The filter well of a pool cleaner works under slight suction, and its lid must close it so that water comes through the filter only. The lid is opened after every run.

- A thin edge on the lid, 1.4 mm wide at the front and 2.2 at the rear, comes down on a closed line: 261.6 mm across and 265.2 mm front to back in plan, with 4 mm corners.
- Lid shut, that edge stands 3.5 mm above the seat on the body.
- The seat has a wall 3.6 mm outside the line and the open well 3.6 mm or more inside it.
- From front to back the seat rises at 11.5°, then at 2.9°, joined by an arc of 870 mm radius.
- Closing force at most 20 N in all, because a small latch holds it.
- Chlorinated water and warm air by turns.
- It stays on the body when the lid opens.
- Yearly need: 60,000.

A low closing force over more than a metre of seal rules out solid rubber. The lid's edge averages about 1.8 mm, but it drags down the sponge beside it too. The load spreads to about the strip's full 6.4 mm at the foot, which counts as (6.4 − 1.8) / ln(6.4 / 1.8) = 3.6 mm. The usual soft EPDM sponge, with about 8 kPa at 30 % squeeze, would take 3.6 × 1,047 × 0.008 = 30 N, which is too much. So the strip must be of an extra-soft EPDM sponge with at most 4 kPa at 30 %: 3.6 × 1,047 × 0.004 = 15 N. The spread is an estimate, so the closing force is still to be measured on the first lids.

The strip is 5 mm thick and is pressed to 3.5 mm, which gives that 30 % and leaves room for warp in two large mouldings. It is 6.4 mm wide, so it lies 0.4 mm clear of the seat's wall and doesn't hang into the well.

The frame is cut in one piece on a steel-rule die, with no joint to leak. It is cut flat, and the sponge simply bends by 8.6° over the arc when it is stuck down. Along the seat the line measures 268.4 mm front to back, so the die is made 3.2 mm longer than the plan. The self-adhesive back holds it on the body.

CAD program (CadQuery, mm):

```python
"""Lid gasket, drawn as it lies in its seat round the well; it is cut flat. The lid's edge squeezes it by 30 %; with a sponge of 4 kPa the lid is pressed shut with about 15 N."""

import math
import cadquery as cq

LID_SEAL = (130.8, 7.4, 272.6)
LID_SEAL_W = 6.4
LID_SEAL_T = 5
LID_SEAL_BED = [(-10, 193.5), (170, 230, 870), (290, 236.1)]  # y, z of its seat in the deck: two slopes and an arc


def square_to_deck(y, z):
    """Where a cut through the gasket's middle at y, square to the sloping deck, passes the height z."""
    (y0, z0, *_), (y1, z1, *_) = LID_SEAL_BED[:2] if y < LID_SEAL_BED[1][0] else LID_SEAL_BED[1:]
    slope = (z1 - z0) / (y1 - y0)
    return y - (z - z0 - slope * (y - y0) - LID_SEAL_T / 2) * slope


def seal_line(out, z):
    """The rounded outline of the seal at the height z, moved outward from its middle line."""
    x, front, back = LID_SEAL
    y0, y1 = square_to_deck(front - out, z), square_to_deck(back + out, z)
    return (
        cq.Sketch()
        .rect(2 * (x + out), y1 - y0)
        .vertices()
        .fillet(4 + out)
        .moved(cq.Location((0, (y0 + y1) / 2, z)))
    )


def seal_block(out):
    return cq.Workplane("XY").placeSketch(seal_line(out, 190), seal_line(out, 250)).loft(ruled=True)


def lid_seal_ground(lift=0):
    """Points along the seat, lifted square to it: start, the arc's start, middle and end, and the end."""
    (y0, z0), (y1, z1, r), (y2, z2) = LID_SEAL_BED
    a = math.atan2(z1 - z0, y1 - y0)
    b = math.atan2(z2 - z1, y2 - y1)
    middle = (a + b) / 2

    def above(y, z, angle, distance):
        return (y - distance * math.sin(angle), z + distance * math.cos(angle))

    centre = above(y1, z1, middle, -r / math.cos((a - b) / 2))
    return [
        above(y0, z0, a, lift),
        *[above(*centre, angle, r + lift) for angle in (a, middle, b)],
        above(y2, z2, b, lift),
    ]


low, high = lid_seal_ground(), lid_seal_ground(LID_SEAL_T)

# (y, z) drawn along x
layer = (
    cq.Workplane("YZ")
    .moveTo(*low[0])
    .lineTo(*low[1])
    .threePointArc(low[2], low[3])
    .lineTo(*low[4])
    .lineTo(*high[4])
    .lineTo(*high[3])
    .threePointArc(high[2], high[1])
    .lineTo(*high[0])
    .close()
    .extrude(150, both=True)
)

outer, inner = [seal_block(way * LID_SEAL_W / 2) for way in (1, -1)]
gasket = outer.intersect(layer).cut(inner)

result = gasket
```
